Each drive wheel of a floor cleaning robot slides up and down on two guide rods, and this part holds the rods' upper ends. The rods are 10 mm across and 117 mm long, stand 84 mm apart fore and aft on a flat steel base, are screwed to it, and have M5 threads on top. Between them hangs a rubber buffer 20 mm across, also with an M5 thread. A wheel carrier 112 mm long, centred on the rods, moves below. The tyre's face is 19 mm outboard of the rods. At full bump the springs round the rods push up with 120 N each and the buffer with 140 N, while the wheel's overhang pushes the rod tops sideways with 130 N. The robot is used indoors and gets damp. We need 600 a year.

A bridge over the rods, with a foot at each end, does the job in one piece. It is laser-cut from 3 mm mild steel, folded to a hat and zinc-plated, so it needs no weld and no tooling.

Inside it is 117 mm high, the length of the rods, and 124 mm long, which leaves the carrier 6 mm at each end. Three 5.5 mm holes in the top take the screws of rods and buffer.

The strip is 30 mm wide, which keeps it 4 mm from the tyre. The buffer's push bends the top between the rods: 140 × 84 / 4 over 36.8 mm³, at the middle hole, is 80 MPa. The sideways push meets the legs across their 30 mm width, where they are stiff.

Each foot reaches 23 mm beyond its leg and has one 5.5 mm hole, far enough out for the screw's head to clear the bend.

The model, in CadQuery:

```python
"""Tower."""

import cadquery as cq

SIDES = (1, -1)
CLEAR = {3: 3.4, 4: 4.5, 5: 5.5, 6: 6.6}
PLATE = 3
ROD_Y = 42
TOWER_H = 117
TOWER_W = 30
TOWER_HALF = 62
TOWER_FOOT = 23


def drill(points, z, d, depth=12):
    """Holes from each place down its -z, as a screw's shank goes."""
    return cq.Workplane("XY", origin=(0, 0, z)).pushPoints(points).circle(d / 2).extrude(-depth)


ROD_HOLES = [(0, ROD_Y), (0, -ROD_Y)]
TOWER_HOLES = [(0, t * (TOWER_HALF + PLATE + TOWER_FOOT - 9)) for t in SIDES]

foot = TOWER_HALF + PLATE + TOWER_FOOT

# one half of the sheet, bent with an inside radius of one thickness
part = (
    cq.Workplane("YZ")
    .moveTo(0, TOWER_H)
    .lineTo(TOWER_HALF - PLATE, TOWER_H)
    .tangentArcPoint((PLATE, -PLATE))
    .lineTo(TOWER_HALF, 2 * PLATE)
    .tangentArcPoint((2 * PLATE, -2 * PLATE))
    .lineTo(foot, 0)
    .lineTo(foot, PLATE)
    .lineTo(TOWER_HALF + 2 * PLATE, PLATE)
    .tangentArcPoint((-PLATE, PLATE))
    .lineTo(TOWER_HALF + PLATE, TOWER_H - PLATE)
    .tangentArcPoint((-2 * PLATE, 2 * PLATE))
    .lineTo(0, TOWER_H + PLATE)
    .close()
    .extrude(TOWER_W / 2, both=True)
    .mirror("XZ", union=True)
    .cut(drill(ROD_HOLES + [(0, 0)], TOWER_H + PLATE, CLEAR[5]))
    .cut(drill(TOWER_HOLES, PLATE, CLEAR[5]))
)

result = part
```
